Job: join the foot of a vertical mast to the horizontal shaft on which a clamp head tilts. The shaft must not turn or slide in your part.

Datum is the shaft's axis at the mast's centreline. The shaft is 30 mm, a slip fit, with a seat for a parallel key 8 × 7 × 50 mm on its front side. The mast's socket is a steel tube, 50.8 mm outside, welded on; its square end stands 28 mm above the axis. The head's two cheeks turn beside you, their inner faces 36 mm to each side. Other parts of the head sweep past at a radius of 49 mm. A loose ring, 38 mm outside, bears on each of your ends.

The radial load reaches 4 kN. Twenty a year, indoors.

Most of this part is round about the shaft, so it is turned from S355, which also takes the socket's weld.

A diameter of 76 mm leaves 11 mm to the sweeping parts. The length of 68 mm leaves 2 mm to each cheek and spreads 4 kN over the bore at about 2 MPa.

A flat is milled 28 mm above the axis. There the round is 51.4 mm wide, just enough to seat the 50.8 mm tube, and 13 mm of metal remains over the bore. The bore is finished after welding, so the weld's pull does not spoil the fit.

The keyway is 8 mm wide and runs right through, as a broach needs. An M10 hole comes in from the front onto the key: a set screw there presses key and shaft together and stops the shaft from sliding. The ends have 1 mm chamfers.

The model, in CadQuery:

```python
"""Hub, about the middle of the shaft's axis: z runs along the shaft, y up the mast and x to the front."""

import cadquery as cq

EDGE = 1
M10 = (10, 1.5)
KEY_W = 8
KEY_HUB = 3.3
SHAFT_D = 30
HUB_D, HUB_L, HUB_FLAT = 76, 68, 28

hub = (
    cq.Workplane("XY", origin=(0, 0, -HUB_L / 2))
    .circle(HUB_D / 2)
    .circle(SHAFT_D / 2)
    .extrude(HUB_L)
    .edges("%CIRCLE")
    .chamfer(EDGE)
)

# seat of the socket
seat = cq.Workplane("XY", origin=(0, HUB_FLAT, 0)).box(
    2 * HUB_D, HUB_D - HUB_FLAT, 2 * HUB_L, centered=(True, False, True)
)

# DIN 6885 keyway
keyway = cq.Workplane("XY").box(
    SHAFT_D / 2 + KEY_HUB, KEY_W, 2 * HUB_L, centered=(False, True, True)
)

screw_hole = cq.Workplane("YZ").circle(M10[0] / 2).extrude(HUB_D)

result = hub.cut(seat).cut(keyway).cut(screw_hole)
```
